- The last gear of a hollow robot wrist; it turns the tool flange.
- Datum: where its axis crosses the driving gear's, with 110° between the shafts.
- Driving gear: straight bevel, 28 teeth, module 3, ratio 1:1.
- Bearing: 90 × 106 × 8, seated 57.5 to 65.5 mm from the datum. A Ø90 sleeve follows it to 75 mm.
- The tool flange presses on that sleeve and must nip the bearing by 0.2 mm. It has a Ø70 spigot, and ten M4 screws and two 4 mm dowels on Ø80.
- Inside: a Ø68 steel bend whose leg reaches 45 mm. Round it go a 68 × 74 × 3 lip seal at 35 mm and an earthing spring at 38.6 mm.
- A PTFE liner, Ø70.09 outside, is pressed into the hub from 41 to 71.8 mm. The bend's end runs in its socket.
- Housing bore: Ø100.
- Torque: 65 N m rated, 160 N m limit.
- 200 a year.

Gear, bearing seat and flange mount in one piece save two joints in a very short space. I turn it from 42CrMo4, then mill and induction harden the teeth.

The 1:1 pair at 110° gives each gear a 55° pitch cone. The face is 7.4 mm wide, so at 39.7 mm mean radius the teeth bend to about 200 MPa at rated torque and 490 MPa at the limit. That is why they are hardened.

The bore is Ø70, which takes the flange's spigot, grips the liner and leaves 1 mm round the bend ahead of it. Seal and spring have grooves just behind the teeth, with about 2.7 mm of metal between the seal's groove and the tooth roots. A Ø95 shoulder locates the bearing, and its seat is ground.

The hub ends at 74.8 mm, 0.2 mm short of the sleeve. The flange therefore pulls on sleeve and bearing first. A wall 10 mm thick there holds the M4 threads and the dowels.

The model, in build123d:

```python
"""Output hub."""

import math
from collections import namedtuple
from types import SimpleNamespace as Sizes
from build123d import *

WRIST_BEND = 70
FLANGE_OUT = 87
FLIP = Rot(180, 0, 0)
TIGHT = 0.005
PITCH = {3: 0.5, 4: 0.7, 5: 0.8, 6: 1, 8: 1.25, 10: 1.5, 12: 1.75, 16: 2}
CLEAR = {3: 3.4, 4: 4.5, 5: 5.5, 6: 6.6, 8: 9, 10: 11, 12: 13.5}
CAP_HEAD = {3: (5.5, 2.5), 4: (7, 3), 5: (8.5, 4), 6: (10, 5), 8: (13, 6), 10: (16, 8), 12: (18, 10)}  # ISO 4762: head, key
Holes = namedtuple("Holes", "at spots d depth thread seat sink reamed", defaults=(0, 0, 0, False))


def sind(angle):
    return math.sin(math.radians(angle))


def cosd(angle):
    return math.cos(math.radians(angle))


def tand(angle):
    return math.tan(math.radians(angle))


def polar(radius, angle):
    return radius * cosd(angle), radius * sind(angle)


def circle_of(radius, count, first=0):
    return [polar(radius, first + 360 * k / count) for k in range(count)]


def top(z):
    return Pos(0, 0, z)


def under(z):
    """A face at height z that looks down. A pattern that is symmetric about x is the same on it."""
    return Pos(0, 0, z) * FLIP


def tapped(at, spots, size, thread):
    """Drilled three pitches deeper than the thread."""
    return Holes(at, spots, size, thread + 3 * PITCH[size], thread)


def clearance(at, spots, size, depth, seat=0, sink=0):
    return Holes(at, spots, CLEAR[size], depth, 0, seat, sink)


def reamed(at, spots, d, depth):
    return Holes(at, spots, d, depth, reamed=True)


def tap_drill(size):
    return round(size - PITCH[size] + 0.001, 1)


def chamfered(profile):
    """A profile's corners (r, z), or (r, z, c) with a chamfer c, as plain points."""
    points = []
    for before, here, after in zip([profile[-1], *profile], profile, [*profile[1:], profile[0]]):
        if len(here) == 2:
            points.append(here)
            continue
        for other in (before, after):
            run = math.dist(here[:2], other[:2])
            points.append(tuple(here[i] + (other[i] - here[i]) * here[2] / run for i in (0, 1)))
    return points


def turned(profile):
    """The solid that a profile of (r, z) gives about z."""
    with BuildPart() as part:
        with BuildSketch(Plane.XZ):
            with BuildLine():
                Polyline(*chamfered(profile), close=True)
            make_face()
        revolve(axis=Axis.Z)
    return part.part


def seal_groove(lip, floor, z, width):
    """The groove of a seal in a bore, in falling z."""
    return [(lip, z + width / 2), (floor, z + width / 2), (floor, z - width / 2), (lip, z - width / 2)]


def drill(*patterns):
    """Cuts the hole patterns in the part that is being built."""
    cutters = []
    for h in patterns:
        r = tap_drill(h.d) / 2 if h.thread else h.d / 2
        steps = [(0, -h.depth), (r, -h.depth)]
        if h.thread:
            steps += [(r, -h.thread), (h.d / 2, -h.thread)]
        if h.seat:
            steps += [(h.d / 2, -h.sink), (h.seat / 2, -h.sink)]
        cutter = turned([*steps, (steps[-1][0], 0.3), (0, 0.3)])
        cutters += [cutter.moved(h.at * Pos(u, v)) for u, v in h.spots]
    add(cutters, mode=Mode.SUBTRACT)


PRESSURE = 20
BEVEL_BACKLASH = 0.06  # the flanks stay as milled and hardened: a pair runs free until one gear stands 0.16 too near the apex


def half_gap(module, teeth, radius, backlash):
    """Half the angle of an involute tooth gap at that radius, in radians."""
    pitch = module * teeth / 2
    involute = lambda r: math.tan(a := math.acos(min(1, pitch * cosd(PRESSURE) / r))) - a
    return (math.pi * module / 2 + backlash) / 2 / pitch + involute(radius) - involute(pitch)


BEVEL_MODULE, BEVEL_CONE = 3, 90 - WRIST_BEND / 2
INNER_BEVEL = Sizes(teeth=28, face=(-6.5, 0.9))
BEVEL_ROOT = 1.2  # dedendum in modules


def cone_distance(bevel):
    return BEVEL_MODULE * bevel.teeth / 2 / sind(BEVEL_CONE)


def bevel_point(bevel, height, share=1):
    """Radius and distance from the apex of a point that height above the pitch cone where the module is measured, scaled toward the apex."""
    rho = cone_distance(bevel)
    return share * (rho * sind(BEVEL_CONE) + height * cosd(BEVEL_CONE)), share * (rho * cosd(BEVEL_CONE) - height * sind(BEVEL_CONE))


def bevel_tips(bevel):
    """The blank's face cone: toe and heel."""
    return [bevel_point(bevel, BEVEL_MODULE, 1 + end / cone_distance(bevel)) for end in bevel.face]


def bevel_mouth(bevel, bore_radius):
    """Where the toe's cone meets the gear's bore."""
    r, depth = bevel_tips(bevel)[0]
    return bore_radius, depth + (r - bore_radius) * tand(BEVEL_CONE)


def bevel_flank(bevel, height):
    """A point of the flank at the heel, for a gap on +x and the apex above; after Tredgold."""
    virtual = bevel.teeth / cosd(BEVEL_CONE)
    radius = BEVEL_MODULE * virtual / 2 + height
    r, depth = bevel_point(bevel, height)
    return Vector(*polar(r, math.degrees(half_gap(BEVEL_MODULE, virtual, radius, BEVEL_BACKLASH)) / cosd(BEVEL_CONE)), -depth)


def bevel_teeth(bevel, at, first):
    """Cuts the gaps of a straight bevel gear that lies below its apex at; first: the first gap, in pitches from +x."""
    root, pitch, tip = (bevel_flank(bevel, h * BEVEL_MODULE) for h in (-BEVEL_ROOT, 0, 1.2))
    across = lambda p: Vector(p.X, -p.Y, p.Z)
    sections = []
    for share in (0.72, (bevel_tips(bevel)[1][0] + 0.6) / root.X):
        a, b, c = root * share, pitch * share, tip * share
        sections.append(Wire([Edge.make_three_point_arc(a, b, c), Edge.make_line(c, across(c)),
                              Edge.make_three_point_arc(across(c), across(b), across(a)), Edge.make_line(across(a), a)]))
    cutter = Solid.make_loft(sections, ruled=True)
    with Locations(*[at * Rot(0, 0, 360 * (k + first) / bevel.teeth) for k in range(bevel.teeth)]):
        add(cutter, mode=Mode.SUBTRACT)


Bearing = namedtuple("Bearing", "name inner outer width grams")
HAND_BEARING = Bearing("crossed roller ring RA9008, 90 x 106 x 8", 45, 53, 8, 150)
NIP = 0.2
LINER = 35
SHOULDER = 2.5  # behind an inner ring; also the wall of the hardened sleeves on which the outer seals run
LIP_SEAL = 3
LIP_GROOVE = 3.15
J6_SEAT = (57.5, 65.5)
FLANGE_Z = 75
FLANGE_RECESS = (46, 4)
TOE_CHAMFER = 1  # the inner bevels' toes lie inside the bend's inner corner
INNER_TOE, INNER_HEEL = (*bevel_tips(INNER_BEVEL)[0], TOE_CHAMFER), bevel_tips(INNER_BEVEL)[1]
INNER_MOUTH = (*bevel_mouth(INNER_BEVEL, LINER), TOE_CHAMFER)
BEND_LINER = 34
BEND_SEAL_Z = 35
CONTACT_COIL, CONTACT_GROOVE, CONTACT_Z, CONTACT_PRESS = 1.9, 2, 38.6, 0.2  # on the dry side of each seal a length of coiled spring earths the bend to its gear
WRIST_PIN = 4
WRIST_PIN_SEAT = 7
WRIST_PIN_SLIP = 0.03  # the piece that goes on over the dowels is reamed with the stock oversize reamer


def joint_holes(seat, through, radius, size, thread, count=12, sink=0, thick=12):
    """A circle of screws and two dowels: their holes in the face seat, and in the piece that is screwed on from the face through."""
    spots, pins = circle_of(radius, count, 180 / count), circle_of(radius, 2)
    return Sizes(taps=tapped(seat, spots, size, thread), seats=reamed(seat, pins, WRIST_PIN, WRIST_PIN_SEAT + 0.5),
                 holes=clearance(through, spots, size, thick + 1, CAP_HEAD[size][0] + 0.5 if sink else 0, sink), pins=reamed(through, pins, WRIST_PIN + WRIST_PIN_SLIP, thick + 1))


FLANGE_TURN = Rot(0, 0, 18)
FLANGE_JOINT = joint_holes(top(FLANGE_Z - NIP) * FLANGE_TURN, top(FLANGE_OUT - FLANGE_RECESS[1]) * FLANGE_TURN, 40, 4, 10, 10, 4.5, 8)


def bend_grooves(apex, way):
    """The grooves of a bend's seal and contact spring in a gear that lies from its apex toward way, in falling z."""
    seal = seal_groove(LINER, BEND_LINER + LIP_SEAL, apex + way * BEND_SEAL_Z, LIP_GROOVE)
    contact = seal_groove(LINER, BEND_LINER - CONTACT_PRESS + CONTACT_COIL, apex + way * CONTACT_Z, CONTACT_GROOVE)
    return contact + seal if way > 0 else seal + contact


HAND_JOURNAL, HAND_SHOULDER = HAND_BEARING.inner + TIGHT, HAND_BEARING.inner + SHOULDER
HUB_PROFILE = [INNER_MOUTH, INNER_TOE, INNER_HEEL, (INNER_HEEL[0], J6_SEAT[0] - 4), (HAND_SHOULDER, J6_SEAT[0] - 4, 0.5), (HAND_SHOULDER, J6_SEAT[0]), (HAND_JOURNAL, J6_SEAT[0]),
               (HAND_JOURNAL, FLANGE_Z - NIP, 0.5), (LINER, FLANGE_Z - NIP, 0.5), *bend_grooves(0, 1)]

with BuildPart() as part:
    add(turned(HUB_PROFILE))
    bevel_teeth(INNER_BEVEL, under(0), 0.5)
    drill(FLANGE_JOINT.taps, FLANGE_JOINT.seats)

result = part.part
```
